Please design the upper member of the arm that carries a forklift's swivelling forks. It is welded between two side plates 104.6 apart. Datum: the swivel axis. The arm runs from 60 in front of it to 500 behind.

On the axis sits a taper roller bearing cup, 85 outside, for a 60 mm pin, in a 17 deep seat in the top. It needs a grease supply from the front. It takes 32 kN sideways and 14 kN down.

A gearmotor hangs underneath, 157.5 behind the axis, with a 60 spigot and four M8 threads on a 72 square. Its cable plug, 27 across, must pass 247.5 behind the axis. A 23.94 mm lock bolt slides upright 80 behind the axis, stands 22 out of the top when shot into the gear, and takes 17 kN, twice that in shock; its solenoid has two M8 threads 38 to either side. Gears turn 6 mm above the arm. 40 a year.

Bearing, bolt and motor all need depth, so this is a solid S355 bar, 560 x 104.6 x 38.1, milled and bored. The bearing seat and the lock bolt's hole are finished after welding, which would pull them out of round.

The seat is 84.97 for a light press fit. Under the cup, the bore narrows to 78 down to a depth of 30, which supports the cup and leaves room for grease, and then to 61 round the pin. A 6 mm hole from the front end enters that room 24 below the top and takes a nipple.

The lock bolt has the full thickness to bear on: 17 kN / (24 x 38.1) = 18.6 MPa on average. But the gear pushes it about 14 above the top, 33 from the middle of the hole, so the pressure at the hole's upper edge is 18.6 x (1 + 6 x 33 / 38.1) = 115 MPa, and 230 in shock. S355 of this thickness yields at 345, so it holds.

A 60.1 hole centres the motor. All six M8 screws are countersunk, because the gears pass only 6 mm above. A 34 hole lets the cable plug through with a rubber lining added afterwards.

CAD program (FreeCAD, mm):

```python
"""Arm top. The swivel axis stands at x = 1360, y = 0; x runs forward, and the underside is z = 0."""

import FreeCAD as App
import Part
from FreeCAD import Vector

T13 = 12.7
T38 = 38.1
CLEAR = {3: 3.4, 4: 4.5, 5: 5.5, 6: 6.6, 8: 9, 10: 11, 12: 13.5, 16: 17.5, 20: 22}
GROMMETS = {"Duct grommet": (92, 92, 19), "Wall grommet": (70, 70, 12), "Leg grommet": (40, 40, 12), "Small grommet": (24, 24, 12), "Head grommet": (20, 20, 38), "Hose grip": (24, 24, 25),
            "Arm grommet": (34, 34, 38), "Deck grommet": (130, 50, 25), "Foot grommet": (80, 46, 38), "Tray grommet": (96, 30, 6)}
ARM_WAY_D = GROMMETS["Arm grommet"][0]
BEARING_TIGHT = 0.015
MODULE = 5
PINION_TEETH = 18
SWIVEL_TEETH = 45
GEARMOTOR_BOLT = 36
BOOM_HALF = 65
BOOM_INSIDE = BOOM_HALF - T13
THROAT_X = 860
PIVOT_X, PIVOT_D, NOSE = 1360, 60, 60
TAPER_D = 85
TAPER_W = 17
GREASE_DEPTH = 24
PIVOT_SEAT = PIVOT_D + 1, TAPER_D - 7, TAPER_D - 2 * BEARING_TIGHT
SWIVEL_MOTOR_X = PIVOT_X - MODULE * (SWIVEL_TEETH + PINION_TEETH) / 2
LOCK_R = 80
LOCK_BOLT = (24, 60)
LOCK_SCREW = 38
ARM_WAY_X = SWIVEL_MOTOR_X - 90
SIDES = (-1, 1)


def grid(x, y, at=(0, 0)):
    return [(at[0] + i * x, at[1] + j * y) for i in (SIDES if x else (0,)) for j in (SIDES if y else (0,))]


def rod(d, start, end):
    way = Vector(*end) - Vector(*start)
    return Part.makeCylinder(d / 2, way.Length, Vector(*start), way)


def holes(d, spots, z=(-200, 200)):
    return [rod(d, (x, y, z[0]), (x, y, z[1])) for x, y in spots]


def countersunk(d, spots, top):
    """Seats for ISO 10642 heads."""
    radius = 1.13 * d
    return holes(CLEAR[d], spots) + [Part.makeCone(0, radius, radius, Vector(x, y, top - radius)) for x, y in spots]


def pivot_seat():
    """A taper bearing's seat in the top face, and behind it a room for grease."""
    cuts = []
    for d, depth in zip(PIVOT_SEAT, (T38, GREASE_DEPTH + 6, TAPER_W)):
        cuts += holes(d, [(PIVOT_X, 0)], (T38 - depth, T38))
    cuts.append(rod(6, (PIVOT_X + PIVOT_SEAT[1] / 2 - 1, 0, T38 - GREASE_DEPTH), (PIVOT_X + NOSE, 0, T38 - GREASE_DEPTH)))
    return cuts


LOCK_SCREWS_AT = grid(0, LOCK_SCREW, (PIVOT_X - LOCK_R, 0))


def make_arm_top():
    top = Part.makeBox(PIVOT_X + NOSE - THROAT_X, 2 * BOOM_INSIDE, T38, Vector(THROAT_X, -BOOM_INSIDE, 0))
    cuts = pivot_seat()
    cuts += holes(60.1, [(SWIVEL_MOTOR_X, 0)])
    cuts += countersunk(8, grid(GEARMOTOR_BOLT, GEARMOTOR_BOLT, (SWIVEL_MOTOR_X, 0)), T38)
    cuts += holes(ARM_WAY_D, [(ARM_WAY_X, 0)])  # passes the swivel gearmotor's M23 plug
    cuts += holes(LOCK_BOLT[0], [(PIVOT_X - LOCK_R, 0)])
    cuts += countersunk(8, LOCK_SCREWS_AT, T38)
    for tool in cuts:
        top = top.cut(tool)
    return top.removeSplitter()


result = make_arm_top()
Part.show(result)
```
